Design the forearm of a sealed welding robot; 1,000 a year, IP67. The elbow axis is the origin, x runs along the forearm, y along the wrist's bending axis.

- Two drives, each with a Ø95 flange, Ø78 pilot and twelve M3 on Ø84. They seat at x = 109 facing the elbow, and at x = 500, y = 66 facing +y. Their Ø76 bodies reach x = 185 and y = −10.
- Rings of bore 102 and 6 mm width lie at x = 100 to 106 (Ø140) and y = 69 to 75 (Ø124). Seal sleeves of bore 100 follow, 8 mm long.
- An end cover, its underside 24 mm from (500, −10) and tilted 17° from −y toward +x, continues a ball of radius 58 about that point. It has a 2 mm gasket and four M4 at radius 45.
- A side cover, 100 mm long, centred at x = 245, has its underside at y = −28 over a 2 mm gasket, and four M4 at 76 × 56.
- Plug pairs inside stand on two M3 posts at x = 236 and 276, y = 36, and must be reachable.

Peak bending is 217 N m. Stay above y = −110, where another link passes.

The forearm is a closed, hollow link with two accurate seats, so I sand cast it in A356 round one core and mill the seats, spigots and cover rims. Metal stays solid for 13 mm behind each drive flange, to hold the pilot and the M3 threads.

The tube tapers from 140 mm round to an oval 80 mm wide and 92 mm deep, with 5 mm walls. At the side opening its section modulus is still about 20 cm³ in the weakest direction. Even the full 217 N m there gives 217,000 / 20,000 ≈ 11 MPa, so strength doesn't set the wall.

The opening is 84 × 42 mm with 9 mm corners, in a flat frame 6 mm thick. Two Ø16 pads on the far wall carry the posts, so the plugs face the opening.

The end opening gives access to the rear of the wrist drive.

CAD program (CadQuery, mm):

```python
"""Forearm."""

import math
import cadquery as cq

FOREARM = 500
RING_AT = dict(R=103, B=72)  # middle of each joint's seam, along its axis
RING_D = dict(R=140, B=124)
RING_W = 6
PITCH = {3: 0.5, 4: 0.7}
LEAD_IN = 0.5
BOLTS = 12
BOLT_START = 15
HOME_MARK = (3, 1, 5)  # a groove on each side of a seam, in line when the axis stands at 0: cutter, depth and length
SEAL_W = 6
TRACK_WALL, TRACK_NOSE = 1, (0.6, 2)  # the hard sleeve that a seal runs on, and its lead-in
RAIL_POSTS = 40

# The small joint cartridge, of axes R and B
flange_d, flange_t, pcd, bolt, bolt_l = 95, 8, 84, 3, 20
carrier_t, pilot_d, seat_t, ring_z, spigot_d = 4, 78, 13, 2, 102
seat_low = -carrier_t - seat_t
seat_thread = bolt_l - flange_t - carrier_t + 4.5 * PITCH[bolt]
spigot_top = ring_z + RING_W / 2 + SEAL_W + TRACK_NOSE[1]

SEAT = dict(
    R=cq.Plane((RING_AT["R"] + ring_z, 0, 0), xDir=(0, -1, 0), normal=(-1, 0, 0)),
    B=cq.Plane((FOREARM, RING_AT["B"] - ring_z, 0), xDir=(-1, 0, 0), normal=(0, 1, 0)))
HOME_ANGLES = dict(R=180, B=270)  # of the home marks, in the seat's frame
THIN_WALL = 5
COLLAR_BLEND = 24
FOREARM_ROWS = [(106, 140, 140), (118, 140, 140), (132, 137, 137), (160, 122, 122), (190, 107, 107), (225, 101, 101), (290, 96, 98),
                (360, 90, 96), (430, 84, 95), (500, 80, 92)]
TIP_BARREL = (116, 10, -50)
TIP_FILLET = 8
HATCH_X, HATCH_L, HATCH_Y, HATCH_WINDOW, HATCH_SCREWS = 245, 100, 28, (84, 42), (76, 56)
FOREARM_PADS, FOREARM_PAD = (236, 236 + RAIL_POSTS), (36, 16)  # under the harness rail: x of each; their y and diameter
COVER_LIP = 10
COVER_LUG = 6
COVER_THREAD = 11
GASKET_GAP = 2


def seam_plane(centre, tilt, distance):
    """A cover's underside: distance from a ball's centre, facing -y and tilted to +x."""
    normal = cq.Vector(math.sin(math.radians(tilt)), -math.cos(math.radians(tilt)), 0)
    return cq.Plane(cq.Vector(*centre) + normal * distance, xDir=(0, 0, 1), normal=normal)


# The forearm dome's underside, and the radii of the seam, the screw circle and the opening under it
COVER = seam_plane((FOREARM, -TIP_BARREL[1], 0), 17, 24)
COVER_SEAM, COVER_SCREWS, COVER_OPENING = 54, 45, 45
HATCH = cq.Plane((HATCH_X, -HATCH_Y, 0), xDir=(1, 0, 0), normal=(0, -1, 0))
UP = (True, True, False)


def polar(radius, angle):
    return radius * math.cos(math.radians(angle)), radius * math.sin(math.radians(angle))


def turned(profile, plane=cq.Plane.XY()):
    """A solid of revolution through (diameter, z) corners."""
    return (cq.Workplane(cq.Plane(plane.origin, plane.xDir, plane.yDir * -1))
            .polyline([(d / 2, z) for d, z in profile]).close()
            .revolve(360, (0, 0), (0, 1)))


def cylinder(d, low, high, plane):
    return cq.Workplane(plane).workplane(offset=low).circle(d / 2).extrude(high - low)


def tapped(points, d, depth):
    """Blind threads down from a workplane's points; the tap drill goes two pitches further."""
    core, end = d - PITCH[d], depth + 2 * PITCH[d]
    hole = turned([(0, 0), (d, 0), (d, -depth), (core, -depth), (core, -end), (0, -end - 0.18 * core)]).val()
    return points.eachpoint(lambda place: hole.moved(place), True)


def through(d, thickness):
    """How deep a tap goes to pass a wall."""
    return thickness + 2.5 * PITCH[d]


def oval(inner, outer, width):
    """An oval section that stands square on the link's parting plane."""
    a, b = cq.Vector(*inner, 0), cq.Vector(*outer, 0)
    across = cq.Vector(0, 0, width)
    round_, quarters = [polar(0.5, 15 * k) for k in range(25)], []
    for k in (0, 6, 12, 18):
        points = [(a + b) * 0.5 + (b - a) * x + across * y for x, y in round_[k:k + 7]]
        ways = [(across * x - (b - a) * y) * (math.pi / 12) for x, y in (round_[k], round_[k + 6])]
        quarters.append(cq.Edge.makeSpline(points, tangents=ways, parameters=list(range(7)), scale=False))
    return cq.Wire.assembleEdges(quarters)


def even(rows, count=36):
    """Rows at even steps, on curves that pass through the given ones and never overshoot them."""
    flat = [(*inner, *outer, width) for inner, outer, width in rows]
    steps = [math.dist(a, b) for a, b in zip(flat, flat[1:])]
    rates = [[(v - u) / h for u, v in zip(a, b)] for a, b, h in zip(flat, flat[1:], steps)]
    slopes = [rates[0], *([2 * p * q / (p + q) if p * q > 0 else 0 for p, q in zip(a, b)] for a, b in zip(rates, rates[1:])), rates[-1]]
    for i in range(count):
        s, k = i * sum(steps) / (count - 1), 0
        while k < len(steps) - 1 and s > steps[k]:
            s, k = s - steps[k], k + 1
        t, h = s / steps[k], steps[k]
        row = [(1 + 2 * t) * (1 - t) ** 2 * a + t * (1 - t) ** 2 * h * p + t * t * (3 - 2 * t) * b + t * t * (t - 1) * h * q
               for a, b, p, q in zip(flat[k], flat[k + 1], slopes[k], slopes[k + 1])]
        yield tuple(row[:2]), tuple(row[2:4]), row[4]


def bulb(rows):
    """A smooth body lofted through oval sections."""
    return cq.Workplane(obj=cq.Solid.makeLoft([oval(*row) for row in even(rows)]))


def barrel(sizes, collar_d, face, wall=0):
    """The barrel at the tip, along -y: a collar from face, a blend, a cylinder and a dome."""
    d, centre, collar_end = sizes
    d, collar_d = d - 2 * wall, collar_d - 2 * wall
    step = (collar_d - d) / 2
    return (cq.Workplane(cq.Plane((FOREARM, 0, 0), xDir=(1, 0, 0), normal=(0, 0, -1)))
            .moveTo(0, face)
            .lineTo(collar_d / 2, face)
            .lineTo(collar_d / 2, collar_end)
            .tangentArcPoint((-step / 2, COLLAR_BLEND / 2))
            .tangentArcPoint((-step / 2, COLLAR_BLEND / 2))
            .lineTo(d / 2, centre)
            .tangentArcPoint((-d / 2, d / 2))
            .close()
            .revolve(360, (0, 0), (0, 1)))


def blended(first, second, radius):
    """Two bodies as one, with a fillet where they meet."""
    skins = first.val().Shells() + second.val().Shells()

    def on_both(edge):
        middle = cq.Vertex.makeVertex(*edge.positionAt(0.5).toTuple())
        return all(middle.distance(skin) < 0.01 for skin in skins)

    return first.union(second).edges().filter(on_both).fillet(radius)


def home_mark(axis):
    return polar((RING_D[axis] + HOME_MARK[0]) / 2 - HOME_MARK[1], HOME_ANGLES[axis])


def seat_cut(axis):
    """What is machined out for a cartridge: the well of its flange, its pilot bore, its threads and the home mark."""
    plane = SEAT[axis]
    well = turned([(0, spigot_top), (flange_d + 2, spigot_top), (flange_d + 1, spigot_top - LEAD_IN), (flange_d + 1, -carrier_t),
                   (pilot_d + 1, -carrier_t), (pilot_d, -carrier_t - LEAD_IN), (pilot_d, seat_low - 1), (0, seat_low - 1)], plane)
    bolts = cq.Workplane(plane).workplane(offset=-carrier_t).polarArray(pcd / 2, BOLT_START, 360, BOLTS)
    mark = (cq.Workplane(plane).workplane(offset=ring_z - RING_W / 2 + 1)
            .pushPoints([home_mark(axis)]).circle(HOME_MARK[0] / 2).extrude(-HOME_MARK[2] - 1))
    return [well, tapped(bolts, bolt, seat_thread), mark]


def spigot(axis):
    """The land of the blue ring, and the seat of the seal's track."""
    root, step, seat = ring_z - RING_W / 2 - 1, ring_z + RING_W / 2, spigot_d - 2 * TRACK_WALL
    return turned([(0, root), (spigot_d, root), (spigot_d, step), (seat, step), (seat, spigot_top - LEAD_IN), (seat - 1, spigot_top),
                   (0, spigot_top)], SEAT[axis])


def seat_metal(axis):
    """The part of a link that stays solid round a cartridge's seat."""
    return cylinder(RING_D[axis] + 20, seat_low, 60, SEAT[axis])


def beyond_seam(depth):
    """All that lies over the cover's seam, from depth below it."""
    return cylinder(2 * COVER_SEAM + 12, -depth, 130, COVER)


def opening():
    """The opening under the cover, with a lug for each screw."""
    depth = COVER_LIP + 0.5
    lugs = cq.Workplane(COVER).polarArray(COVER_SCREWS, 45, 360, 4).circle(COVER_LUG).extrude(-depth)
    return (cq.Workplane(COVER).circle(COVER_OPENING).extrude(-depth)
            .cut(lugs)
            .edges().filter(lambda e: e.geomType() == "LINE" and abs(COVER.toLocalCoords(e.Center()).y) > 1)
            .fillet(7))


def rim_cut():
    """What is machined out for the cover."""
    screws = cq.Workplane(COVER).workplane(offset=-GASKET_GAP).polarArray(COVER_SCREWS, 45, 360, 4)
    return [beyond_seam(GASKET_GAP), opening(), tapped(screws, 4, COVER_THREAD)]


def forearm_skin(wall=0):
    """The forearm's tapered tube and the barrel at its tip."""
    tube = bulb([((x, wall - w / 2), (x, w / 2 - wall), h - 2 * wall) for x, w, h in FOREARM_ROWS])
    return blended(tube, barrel(TIP_BARREL, RING_D["B"], RING_W / 2 - RING_AT["B"], wall), TIP_FILLET)


def forearm_room():
    y, d = FOREARM_PAD
    room = forearm_skin(THIN_WALL).cut(seat_metal("R")).cut(seat_metal("B")).cut(beyond_seam(COVER_LIP))
    # frame of the hatch
    room = room.cut(cq.Workplane(HATCH).workplane(offset=-8).box(HATCH_L + 2 * THIN_WALL, 120, 40, centered=UP))
    for x in FOREARM_PADS:
        room = room.cut(cq.Workplane(obj=cq.Solid.makeCone(d / 2, d, 16, cq.Vector(x, y, 0), cq.Vector(0, 1, 0))))
    return room


forearm = forearm_skin().union(spigot("R")).union(spigot("B"))
for cut in (forearm_room(), *seat_cut("R"), *seat_cut("B"), *rim_cut()):
    forearm = forearm.cut(cut)

seat = cq.Workplane(HATCH).workplane(offset=-GASKET_GAP)
pads = cq.Workplane(HATCH).workplane(offset=-HATCH_Y - FOREARM_PAD[0]).pushPoints([(x - HATCH_X, 0) for x in FOREARM_PADS])
result = (
    forearm
    .cut(seat.box(HATCH_L + 1, 120, 40, centered=UP, combine=False))
    .cut(seat.rect(*HATCH_WINDOW).extrude(-9, combine=False).edges("|Y").fillet(9))
    .cut(tapped(seat.rarray(*HATCH_SCREWS, 2, 2), 4, through(4, 8 - GASKET_GAP)))
    .cut(tapped(pads, 3, 7))
)
```
